- Houses the spool that switches a breaker's oil; 1,000 a year.
- Datum: the cylinder's rear face, against which a flat wall closes the valve bore. Bore: 40 mm.
- Cylinder drillings: tail drain 20, rear chamber 45 (20.5 mm wide), return 110, pilot 135. Supply comes from the front end, up to 160 bar.
- Spool, forward: 26 mm body from 36 to 111, with a feed groove at 53–65 and a neck at 78–106; 30 mm collar from 111 to 136.5. It is hollow, full of supply oil, and moves 8 mm back.
- Forward, the neck must drain the rear chamber. Back, the feed groove must fill it.
- Oil must brake the spool at both ends.
- Guide bush: 30 mm diameter, enters from 138 to 154, where its flange starts.

Making the sleeve separate turns the valve's inner grooves into outside grooves and drilled holes, which ordinary machines can reach. It is turned from 16MnCr5, case hardened and ground inside and out.

The rear end is closed, so the sleeve is its own cap, with an O-ring at 9 mm. Supply pressure holds it against the wall.

One outside groove, 33 to 90, links the rear chamber to six feed windows at 45 and four drain windows at 84, all 10 mm. With the spool back, the feed windows are half open, about 236 mm² in all.

The bore steps from 26 to 30 mm at 103, which stops the collar after 8 mm. Before that the collar shuts the return windows at 110, and the trapped oil leaves through four 1.5 mm chokes. Going forward, the collar leaves only 1 mm of the two pilot windows open.

CAD program (CadQuery, mm):

```python
"""Valve sleeve."""

import cadquery as cq

O_DEPTH = 2.5
O_WIDTH = 4.15
SEAT_PLAY = 0.03
VALVE_D = 40
VALVE_L = 154
VALVE_FLOOR = 25
VALVE_RING = 9
VALVE_RELIEFS = [(34, 16.5, 23.5), (32, 33, 90), (35, 101, 118), (36, 130, 140)]  # tail drain, rear chamber, return, pilot
SPOOL_D = 26
COLLAR_D = 30
SHIFT = 8
COLLAR = (111, 136.5)
WINDOW_D = 10
DRAIN_WINDOW = 84
RETURN_WINDOW = 110
CHOKE_D, CHOKE_X = 1.5, COLLAR[0] - SHIFT + 1  # they let the oil out of the spool's rear cushion
REAR_WAY = 45
PILOT_WAY = 135
PILOT_D = 6


def turn(profile):
    """Revolves a profile of (x, diameter) about the x axis."""
    points = [(profile[0][0], 0), *[(x, d / 2) for x, d in profile], (profile[-1][0], 0)]
    return cq.Workplane("XY").polyline(points).close().revolve(360, (0, 0, 0), (1, 0, 0))


def step(d, x0, x1):
    return [(x0, d), (x1, d)]


def groove(d, x, width, depth):
    """A ring that cuts a square groove into a diameter."""
    return cq.Workplane("XY").moveTo(x, d / 2).rect(width, 2 * depth).revolve(360, (-x, -d / 2, 0), (1 - x, -d / 2, 0)) \
        if False else turn_ring(d, x, width, depth)


def turn_ring(d, x, width, depth):
    """Revolves a rectangle, centred on a diameter, about the x axis."""
    r0, r1 = d / 2 - depth, d / 2 + depth
    points = [(x - width / 2, r0), (x + width / 2, r0), (x + width / 2, r1), (x - width / 2, r1)]
    return cq.Workplane("XY").polyline(points).close().revolve(360, (0, 0, 0), (1, 0, 0))


def radial(x, count, d, first=0):
    """Holes evenly spaced round a sleeve, through its wall."""
    hole = cq.Workplane("XZ", origin=(x, 0, 0)).circle(d / 2).extrude(-VALVE_D / 2)
    return [hole.rotate((0, 0, 0), (1, 0, 0), first + 360 * i / count) for i in range(count)]


VALVE = [(0, VALVE_D - 1), *step(VALVE_D - SEAT_PLAY, 0.5, VALVE_L - 0.5), (VALVE_L, VALVE_D - 1)]
SPOOL_WAY = [*step(SPOOL_D - 1, VALVE_FLOOR, VALVE_FLOOR + 2), *step(SPOOL_D, VALVE_FLOOR + 2, COLLAR[0] - SHIFT),
             *step(COLLAR_D, COLLAR[0] - SHIFT, VALVE_L - 1), (VALVE_L, COLLAR_D + 1)]
WINDOWS = [*radial(REAR_WAY, 6, WINDOW_D),
           *radial(DRAIN_WINDOW, 4, WINDOW_D),
           *radial(RETURN_WINDOW, 4, WINDOW_D),
           *radial(CHOKE_X, 4, CHOKE_D, first=45),
           *radial(PILOT_WAY, 2, PILOT_D - 1)]

valve = turn(VALVE).cut(groove(VALVE_D, VALVE_RING, O_WIDTH, O_DEPTH))
for d, x0, x1 in VALVE_RELIEFS:
    valve = valve.cut(groove(VALVE_D, (x0 + x1) / 2, x1 - x0, (VALVE_D - d) / 2))
valve = valve.cut(turn(SPOOL_WAY))

# puller thread
valve = valve.cut(cq.Workplane("YZ").circle(6.8 / 2).extrude(14))
valve = valve.cut(cq.Workplane("YZ").circle(8 / 2).extrude(10))

for window in WINDOWS:
    valve = valve.cut(window)

result = valve
```
